We need the removable top cover for a crop-spraying drone's centre body. It keeps spray, rain and hose water off the electronics. Heights are from the joint with the lower cover; x is sideways, y fore and aft, from the middle.

- The lower rim lies at x ±139 and y ±156, its corners cut along x + y = 235. Between x = ±52 it steps in to y = ±150.
- A rubber strip on the rim needs a 0.8 mm joint, shared equally.
- Four tubes leave at 45° to x, their axes in the joint plane. Their rubber collars are 45 mm across at the wall, 160 to 166 from the middle.
- Posts with M3 threads stand at y ±26, 8 up. Their faces are at x ±137 at the joint and lean in 3°.
- Inside, bolt heads reach 30 high and a 40 x 56 controller in the middle reaches 34.5.

Sixty a year.

At sixty a year, an ABS cover vacuum-formed over a single raised tool suits better than an injection mould. The 2.8 mm sheet draws down to a nominal 2 mm wall.

The sides take 3° of draft, so the cover releases from the tool and lies flat on the leaning posts. Upright corners are rounded 14 mm and the shoulders' top edges 12 mm, so the sheet isn't stretched thin there. The top is crowned to a 700 mm radius and sheds water. A band along the middle is sunk 7 mm between the shoulders; its inside is 41 mm up in the middle and clears the controller by at least 5.5 mm.

The edge is trimmed 0.4 mm above the joint plane, which is this cover's half of the gap. Half-round 45 mm notches fit over the tube collars. Four 3.4 mm holes, square to the sloping walls, take the M3 screws.

The model, in CadQuery:

```python
"""Canopy."""

import math
import cadquery as cq

CLEAR = {2: 2.4, 3: 3.4, 4: 4.5, 5: 5.5}
POST_Y = 26
POST_SCREW_Z = 8
SHELL_WALL, SHELL_DRAFT, CROWN_R, SEAM_GAP = 2, 3, 700, 0.8
SHELL_X, SHELL_Y, SHELL_CORNER, SHOULDER_X, BAND_X, BAND_Y = 139, 156, 235, 52, 78, 150
SHOULDER_H = 50
BAND_H = 43
COLLAR_R = SHELL_CORNER / math.sqrt(2)
NOTCH_D = 45


def sin(a):
    return math.sin(math.radians(a))


def cos(a):
    return math.cos(math.radians(a))


def tan(a):
    return math.tan(math.radians(a))


SHOULDER = [(SHOULDER_X, -SHELL_Y), (SHELL_CORNER - SHELL_Y, -SHELL_Y), (SHELL_X, SHELL_X - SHELL_CORNER), (SHELL_X, SHELL_CORNER - SHELL_X), (SHELL_CORNER - SHELL_Y, SHELL_Y), (SHOULDER_X, SHELL_Y)]


def oblong(x, y):
    return [(-x, -y), (x, -y), (x, y), (-x, y)]


def dome(outline, corner, height, edge, inset):
    """A drafted, round-edged, crowned body that stands on the seam, smaller all round by inset."""
    profile = cq.Workplane("XY").polyline(outline).close()
    if inset:
        profile = profile.offset2D(-inset / cos(SHELL_DRAFT), "intersection")
    crown = cq.Workplane("XZ", origin=(0, 0, height - CROWN_R)).sphere(CROWN_R - inset)
    return (
        profile.extrude(height - inset + 5, taper=SHELL_DRAFT)
        .edges("not #Z")
        .fillet(corner - inset)
        .intersect(crown)
        .faces(">Z")
        .edges()
        .fillet(edge - inset)
    )


def canopy_form(inset):
    shoulder = dome(SHOULDER, 14, SHOULDER_H, 12, inset)
    band = dome(oblong(BAND_X, BAND_Y), 9, BAND_H, 7, inset)
    return band.union(shoulder).union(shoulder.mirror("YZ"))


outside, inside = canopy_form(0), canopy_form(SHELL_WALL)
below_seam = (
    cq.Workplane("XY", origin=(0, 0, SEAM_GAP / 2))
    .rect(3 * SHELL_X, 3 * SHELL_Y)
    .extrude(-10)
)
canopy = outside.cut(inside).cut(below_seam)

notch = cq.Workplane("YZ", origin=(COLLAR_R + 2, 0, 0)).circle(NOTCH_D / 2).extrude(-14)
for k in range(4):
    canopy = canopy.cut(notch.rotate((0, 0, 0), (0, 0, 1), 45 + 90 * k))

# the screw holes stand square to the drafted wall
wall = cq.Plane(
    origin=(SHELL_X - POST_SCREW_Z * tan(SHELL_DRAFT), 0, POST_SCREW_Z),
    xDir=(0, 1, 0),
    normal=(cos(SHELL_DRAFT), 0, sin(SHELL_DRAFT)),
)
screws = (
    cq.Workplane(wall)
    .pushPoints([(-POST_Y, 0), (POST_Y, 0)])
    .circle(CLEAR[3] / 2)
    .extrude(2 * SHELL_WALL, both=True)
)
canopy = canopy.cut(screws).cut(screws.mirror("YZ"))

result = canopy
```
